This is the bed of a small laboratory positioning stage; 300 a year. Datum: bench face z=0, x along the travel, mm.

Bench bolts: M4, x=−40 and 35, y=±25. On z=12 stand the motor bracket (M3, x=−65, y=±18.5; flange hanging to z=7 behind x=−75) and the screw support (M3, x=−48, y=±10.5; front face x=−40.5). Two 60 mm rails centred on x=3.5 rest at z=12.5, backs at y=±13, 8.5 wide; M2.5 at x=−15, 3.5, 22, y=±16.5. The table passes at z=14.5 inside y=±12.5, z=12.5 outside y=±22.5. Its 3 mm stop pin, y=−7.5, tip z=7.5, runs x=−15.5 to −0.5 and must meet 6 x 6.5 buffers 1 mm beyond, at 380 N. Two switch plates, 2 thick, 19 long, have outer faces at y=−32.5, centred x=−24.75 and 10.25, sliding ±1.5; M2 at x=−29.5, −20, 5.5, 15, z=4.2; the switches' own screw tips protrude 0.5 behind the plates at x=−30, −23.5, 5, 11.5, z=9.25, and slide with them. Cable clip: M2, x=−60, y=−30.

The rails, buffers and switches take their places from this piece, so I mill it from 6061-T6 plate, with the locating faces cut together from above, and anodise it.

A ridge 26 mm wide rises to z=14, leaving 0.5 mm under the table. Its sides back both rails and its rear end squares the screw support. The rails stand on raised strips at z=12.5, and a 1.5 mm groove beside the ridge keeps their lower corners out of the cutter's radius.

The stop pin runs in a slot 3.5 wide and 7 deep, 0.5 mm clear of its floor. A round seat at each end grips a buffer with 0.1 mm of press.

M4 heads sink 4.5 mm, below the passing table. The side has a 2 mm recess, long enough for both switch plates to slide, with a groove 1.2 deep for the screw tips. The bed starts at x=−74.5, half a millimetre clear of the bracket's flange.

The part in build123d (millimetres):

```python
"""Base."""

import math
from build123d import *

PITCH = {2: 0.4, 2.5: 0.45, 3: 0.5, 4: 0.7}
CLEARANCE = {2: 2.4, 2.5: 2.9, 3: 3.4, 4: 4.5}
COUNTERBORE = {2.5: (5, 2.8), 3: (6.5, 3.3), 4: (8, 4.5)}  # diameter, depth
DRILL_POINT = 140
MOUTH = 0.2  # countersink of a tapped hole, a side
EDGE = 0.3  # edge break and lead-in
CORNER = 0.5  # chamfer on upright corners
TRAVEL = 15
OVERTRAVEL = 1
MIDDLE = 3.5
TABLE = 65
HOLE_PITCH = 18.5
RUNNING_GAP = 0.5  # between table and frame
STOP_PIN_AT = (-11.5, -7.5)
STOP_PIN = (3, 18)
RAIL_HEIGHT = 8
INNER_WIDTH = 8.5
RAIL_GAP = 1
GUIDE_Y, GUIDE_Z = 22, 16.5  # centre line of the rollers
INNER_HOLE_Y = 16.5
BASE_THICK = 12
RIDGE_TOP = 14
SEAT_RELIEF = 1.5  # corner groove beside the ridge
STOP_SLOT = (3.5, 7)  # width, depth
BUFFER, BUFFER_PRESS = (6, 6.5), 0.1  # diameter, height; interference
BOLT_X, BOLT_PITCH = -40, (75, 50)  # round the guides, on a 25 mm breadboard's grid
NOSE, NOSE_CHAMFER = 5.5, (7, 4)  # ahead of the front bolts; its corners, along and across
MOTOR_FACE = -86.5
FLANGE_THICK = 11.5
BRACKET_LENGTH = 31
BRACKET_SCREW_X, BRACKET_SCREWS = 21.5, 37
BLOCK_LENGTH = 15
BLOCK_SCREWS = 21
SWITCH_X = (-18, 17)  # sensing faces, level with the deck
SWITCH_LENGTH = 19
SWITCH_SIDE = 5.5
SWITCH_HOLES = (-12, -5.5)
CARRIER_THICK = 2
CARRIER_SLOTS, SLOT_Z, SETTING = (-11.5, -2), 4.2, 1.5  # each limit is set by itself, this far either way
TIP_GROOVE = (3, 1.2)  # in the base, for the tips of the switch screws: width, depth
CLIP_AT = (-60, -35.4)
CLIP_REACH = 5.4
HALF = TABLE / 2
BASE_X = (MOTOR_FACE + FLANGE_THICK + RUNNING_GAP, BOLT_X + BOLT_PITCH[0] + NOSE)
RAIL_FOOT = GUIDE_Z - RAIL_HEIGHT / 2
RAIL_FACE = RAIL_GAP / 2
RIDGE_Y = GUIDE_Y - RAIL_FACE - INNER_WIDTH
BLOCK_X = MOTOR_FACE + BRACKET_LENGTH
RIDGE_X = (BLOCK_X + BLOCK_LENGTH, BASE_X[1])
SWITCH_SPAN = (SWITCH_SIDE / 2 - SWITCH_LENGTH, SWITCH_SIDE / 2)
SWITCH_Z = BASE_THICK - SWITCH_SIDE / 2
CARRIER_BACK = -HALF + CARRIER_THICK
CARRIER_RECESS = (SWITCH_X[0] + SWITCH_SPAN[0] - SETTING - RUNNING_GAP, SWITCH_X[1] + SWITCH_SPAN[1] + SETTING + RUNNING_GAP)
TIP_GROOVE_X = (SWITCH_X[0] + SWITCH_HOLES[0] - SETTING, SWITCH_X[1] + SWITCH_HOLES[1] + SETTING)
BUFFER_REACH = TRAVEL / 2 + OVERTRAVEL + STOP_PIN[0] / 2 + BUFFER[0] / 2
BASE_PLAN = [(BASE_X[0], HALF - CORNER), (BASE_X[0] + CORNER, HALF), (BASE_X[1] - NOSE_CHAMFER[0], HALF), (BASE_X[1], HALF - NOSE_CHAMFER[1])]
BASE_PLAN += [(x, -y) for x, y in reversed(BASE_PLAN)]
BUFFERS = [(STOP_PIN_AT[0] + MIDDLE + s * BUFFER_REACH, STOP_PIN_AT[1]) for s in (-1, 1)]
ROW = (-HOLE_PITCH, 0, HOLE_PITCH)
INNER_SCREWS = [(MIDDLE + x, s * INNER_HOLE_Y) for s in (-1, 1) for x in ROW]
BOLTS = [(BOLT_X + k * BOLT_PITCH[0], s * BOLT_PITCH[1] / 2) for k in (0, 1) for s in (-1, 1)]
BRACKET_FEET = [(MOTOR_FACE + BRACKET_SCREW_X, s * BRACKET_SCREWS / 2) for s in (-1, 1)]
BLOCK_FEET = [(BLOCK_X + BLOCK_LENGTH / 2, s * BLOCK_SCREWS / 2) for s in (-1, 1)]
CARRIER_SCREWS = [(x + slot, SLOT_Z) for x in SWITCH_X for slot in CARRIER_SLOTS]
CLIP_SCREW = (CLIP_AT[0], CLIP_AT[1] + CLIP_REACH)
THREAD_DEPTH = {"foot": 7, "inner rail": 6.5, "carrier": 5.5, "nut": 6, "retainer": 5, "motor": 6.5, "dog": 6.5, "clip": 5.5}
NEAR = Rotation(90, 0, 0)


def point_length(d):
    return d / 2 / math.tan(math.radians(DRILL_POINT / 2))


def pilot_depth(d, depth):
    """A blind tap hole is drilled three pitches deeper than its thread."""
    return depth + 3 * PITCH[d]


class Turned(BasePartObject):
    """A profile of (radius, z) corners, revolved about z."""

    def __init__(self, corners, mode=Mode.ADD):
        with BuildPart(mode=Mode.PRIVATE) as turned:
            with BuildSketch(Plane.XZ):
                with BuildLine():
                    Polyline(*corners, close=True)
                make_face()
            revolve(axis=Axis.Z)
        super().__init__(turned.part, mode=mode)


class TappedHole(Turned):
    """A metric thread at its major diameter, countersunk; a blind one ends in its pilot hole."""

    def __init__(self, d, depth, blind=True, drilled=None):
        r, core, pilot = d / 2, (d - PITCH[d]) / 2, drilled or pilot_depth(d, depth)
        end = [(core, -depth), (core, -pilot), (0, -pilot - point_length(2 * core))] if blind else [(0, -depth)]
        super().__init__([(0, 0), (r + MOUTH, 0), (r, -MOUTH), (r, -depth), *end], Mode.SUBTRACT)


class ScrewHole(Turned):
    """Clearance hole and counterbore for a socket cap screw."""

    def __init__(self, d, depth):
        r, (head, sunk) = CLEARANCE[d] / 2, COUNTERBORE[d]
        super().__init__([(0, 0), (head / 2, 0), (head / 2, -sunk), (r, -sunk), (r, -depth), (0, -depth)], Mode.SUBTRACT)


class Seat(Turned):
    """A flat-bottomed bore with a lead-in."""

    def __init__(self, d, depth):
        super().__init__([(0, 0), (d / 2 + EDGE, 0), (d / 2, -EDGE), (d / 2, -depth), (0, -depth)], Mode.SUBTRACT)


class Span(BaseSketchObject):
    """A rectangle between two pairs of limits, with rounded corners if a radius is given."""

    def __init__(self, u, v, radius=0, mode=Mode.ADD):
        with BuildSketch(mode=Mode.PRIVATE) as span:
            with Locations((sum(u) / 2, sum(v) / 2)):
                Rectangle(abs(u[1] - u[0]), abs(v[1] - v[0]))
            if radius:
                fillet(span.vertices(), radius)
        super().__init__(span.sketch, mode=mode)


def both(half):
    return -half, half


def places(points, way):
    return [Pos(*p) * way for p in points]


sunk = COUNTERBORE[3][1]

with BuildPart() as base:
    with BuildSketch():
        Polygon(*reversed(BASE_PLAN), align=None)
    extrude(amount=BASE_THICK)
    # Ridge and raised rail seats, with a corner groove between them; the ridge's end squares the block
    with BuildSketch(Plane.XY.offset(BASE_THICK)):
        Span(RIDGE_X, both(RIDGE_Y))
    extrude(amount=RIDGE_TOP - BASE_THICK)
    with BuildSketch(Plane.XY.offset(BASE_THICK)):
        for s in (-1, 1):
            Span(RIDGE_X, (s * (RIDGE_Y + SEAT_RELIEF), s * (GUIDE_Y - RAIL_FACE)))
    extrude(amount=RAIL_FOOT - BASE_THICK)
    # Slot for the stop pin, with a seat for a buffer at each end
    with BuildSketch(Plane.XY.offset(RIDGE_TOP)):
        with Locations((STOP_PIN_AT[0] + MIDDLE, STOP_PIN_AT[1])):
            Rectangle(2 * BUFFER_REACH, STOP_SLOT[0])
    extrude(amount=-STOP_SLOT[1], mode=Mode.SUBTRACT)
    with Locations(*[(x, y, RIDGE_TOP) for x, y in BUFFERS]):
        Seat(BUFFER[0] - BUFFER_PRESS, STOP_SLOT[1])
    with Locations(*[(x, y, RAIL_FOOT) for x, y in INNER_SCREWS]):
        TappedHole(2.5, THREAD_DEPTH["inner rail"])
    with Locations(*[(x, y, BASE_THICK) for x, y in BRACKET_FEET + BLOCK_FEET]):
        TappedHole(3, THREAD_DEPTH["foot"])
    with Locations((*CLIP_SCREW, BASE_THICK)):
        TappedHole(2, THREAD_DEPTH["clip"])
    # For ISO 4762 M4 bench bolts; the table uncovers the front pair at the rear end of its travel
    with Locations(*[(x, y, BASE_THICK) for x, y in BOLTS]):
        ScrewHole(4, BASE_THICK)
        Cylinder(COUNTERBORE[4][0] / 2, 2 * (RAIL_FOOT - BASE_THICK), mode=Mode.SUBTRACT)
    # Recess in which the switch carriers slide, and groove for the tips of the switch screws
    with BuildSketch(Plane.XZ.offset(HALF)):
        Span(CARRIER_RECESS, (0, BASE_THICK))
    extrude(amount=-CARRIER_THICK, mode=Mode.SUBTRACT)
    with BuildSketch(Plane.XZ.offset(-CARRIER_BACK)):
        with Locations((sum(TIP_GROOVE_X) / 2, SWITCH_Z)):
            SlotCenterToCenter(TIP_GROOVE_X[1] - TIP_GROOVE_X[0], TIP_GROOVE[0])
    extrude(amount=-TIP_GROOVE[1], mode=Mode.SUBTRACT)
    with Locations(*places([(x, CARRIER_BACK, z) for x, z in CARRIER_SCREWS], NEAR)):
        TappedHole(2, THREAD_DEPTH["carrier"])

result = base.part
```
